This is the visible frame round a touch panel on top of a delivery robot, 2,000 a year. The datum is the middle of the glass's outer face, with y up the screen and depth behind it. The glass is 242 x 135 mm and 1.4 thick, stuck down with 0.5 mm tape; the display behind it is 226 x 114. A back shell closes the housing: its rim, 253.4 mm wide, reaches from y −112.5 to 71.5 at a depth of 14, and its floor offers screws of 2.9 mm at a depth of 26.5, at x ±95, y −88 and x ±116.5, y 35. The robot's roof lies parallel at a depth of 29. A sensor bar, 74 mm wide and 10 high, looks out at the lower edge, at y −118.5 and a depth of 17.5 to 27.5. Guests press the glass with up to 100 N.

A rounded frame with a rebate and screw bosses suits injection moulding, and ABS with 3 mm walls, which thin to about 2 mm along the rounded top and side edges, takes the knocks. At the two upper corners only about 1.3 mm is left, which is too little for them. The inside corner radius there, 3 mm at the front, must be 6 mm over the whole depth; that leaves about 2 mm. The frame measures 262 x 198 mm and curves back from the glass to a rim 27.5 mm deep, which clears the roof by 1.5 mm. Toward the top the rim rises to a depth of about 16.5 mm, still 2.5 mm past the back shell's edge.

The glass lies flush in a rebate of 242.6 x 135.6 mm, 1.9 deep for glass and tape. The opening is 228 x 116 mm, so the display passes with 1 mm each side, except at the two screw bosses at y 35. These stand 0.6 mm into the opening and leave 0.4 mm, or 0.1 mm when the glass lies against one side of its rebate. A moulding of this width and a display stuck to its glass vary by more, so the display can foul them. Each of the two needs a flat toward the display, level with the opening's edge; it restores the 1 mm and leaves about 1 mm of wall beside the screw's hole. The ledge between the rebate's edge and the opening is 7.3 mm wide at the sides and 9.8 above and below. Over its 6,200 mm², a push of 100 N averages at most 0.016 MPa on the tape.

Four bosses of 5.6 mm reach back to the shell's floor, so all screws enter from behind and none shows. A notch 74.6 mm wide in the lower rim takes the sensor bar. The mould parts along the rim.

CAD program (CadQuery, mm):

```python
"""Pod front."""

import math
import cadquery as cq

wall = 3
draft = math.tan(math.radians(0.7))
pilot = {2.9: 2.3, 3.5: 2.8, 4.2: 3.4, 4.8: 4}  # cored holes for thread-forming screws
pod_x, pod_top, pod_chin, pod_depth = 131, 76, -122, 28
glass, lit, glass_t, tape_t = (242, 135), (217, 107), 1.4, 0.5
pod_opening = (lit[0] + 11, lit[1] + 9)
chin_bar = (74, 10)
pod_wall = 2.5
chin_screws, bezel_screws = [(x, -88) for x in (-95, 95)], [(x, 35) for x in (-116.5, 116.5)]


def outline(x, low, high, r_low, r_high, z):
    """A level wire from -x to x, with one radius for its low corners and one for its high ones."""
    a, b = (r * (1 - math.sqrt(0.5)) for r in (r_low, r_high))
    return (
        cq.Workplane("XY", origin=(0, 0, z))
        .moveTo(x - r_low, low)
        .threePointArc((x - a, low + a), (x, low + r_low))
        .lineTo(x, high - r_high)
        .threePointArc((x - b, high - b), (x - r_high, high))
        .lineTo(r_high - x, high)
        .threePointArc((b - x, high - b), (-x, high - r_high))
        .lineTo(-x, low + r_low)
        .threePointArc((a - x, low + a), (r_low - x, low))
        .close()
        .val()
    )


def tapered(w, h, r, z, height, by):
    """A drafted prism: its top outline has grown by so much."""
    base = outline(w / 2, -h / 2, h / 2, r, r, z)
    top = outline(w / 2 + by, -h / 2 - by, h / 2 + by, r + by, r + by, z + height)
    return cq.Workplane(obj=cq.Solid.makeLoft([base, top], True))


def boss(d, length):
    """A drafted boss, from its tip toward the wall that it stands on."""
    return cq.Solid.makeCone(d / 2, d / 2 + length * draft, length)


def cored(d, length):
    """A drafted hole, from its mouth inward."""
    return cq.Solid.makeCone(d / 2 + 0.04, d / 2 + 0.04 - length * draft * 0.75, length)


def placed(shape, places, z):
    """Copies of a shape at places on one level."""
    return (
        cq.Workplane("XY", origin=(0, 0, z))
        .pushPoints(places)
        .eachpoint(lambda loc: shape.moved(loc))
    )


def pod_skin(w=0):
    """The screen pod about the middle of its glass: y runs up the slope."""
    cuts = []
    for turn in map(math.radians, range(0, 89, 11)):
        rest, z = 1 - math.sin(turn), -w - (pod_depth + 1 - w) * (1 - math.cos(turn))
        x, top, chin = pod_x - w - (6 - w) * rest, pod_top - w - (5 - w) * rest, pod_chin + w + (29 - w) * rest
        cuts.append(outline(x, chin, top, 24 - w - 6 * rest, 9 - w - 3 * rest, z))
    return cq.Workplane(obj=cq.Solid.makeLoft(cuts))


def glass_rebate():
    return (
        cq.Workplane("XY", origin=(0, 0, -glass_t - tape_t))
        .rect(glass[0] + 0.6, glass[1] + 0.6)
        .extrude(3)
        .edges("|Z")
        .fillet(3.3)
    )


def pod_rim():
    """The pod front's rim, as (y, z): level under the chin, then rising to the top."""
    return [(pod_chin - 5, 0.5 - pod_depth), (-40, 0.5 - pod_depth), (pod_top + 5, -16)]


def make_pod_front():
    keep = [*pod_rim(), (pod_top + 5, 5), (pod_chin - 5, 5)]
    seat = pod_wall - pod_depth - 1
    chin_slot = (
        cq.Workplane("XY", origin=(0, pod_chin + 2, -pod_depth))
        .rect(chin_bar[0] + 0.6, 12)
        .workplane(offset=chin_bar[1] + 0.5)
        .rect(chin_bar[0] + 0.2, 11.6)
        .loft(ruled=True)
    )
    return (
        pod_skin()
        .intersect(cq.Workplane("YZ").polyline(keep).close().extrude(pod_x + 5, both=True))
        .cut(pod_skin(wall))
        .union(tapered(glass[0] + 6, glass[1] + 6, 4, 0.5 - wall, -1.9, -2.5))  # the ledge under the glass
        .cut(glass_rebate())
        .cut(tapered(*pod_opening, 2, 0, -5, 0.15))
        .union(placed(boss(5.6, -seat - wall + 0.5), chin_screws + bezel_screws, seat))  # they stand on the pod's back
        .cut(placed(cored(pilot[2.9], -seat - wall), chin_screws, seat))
        .cut(placed(cored(pilot[2.9], 13), bezel_screws, seat))
        .cut(chin_slot)
    )


result = make_pod_front()
```
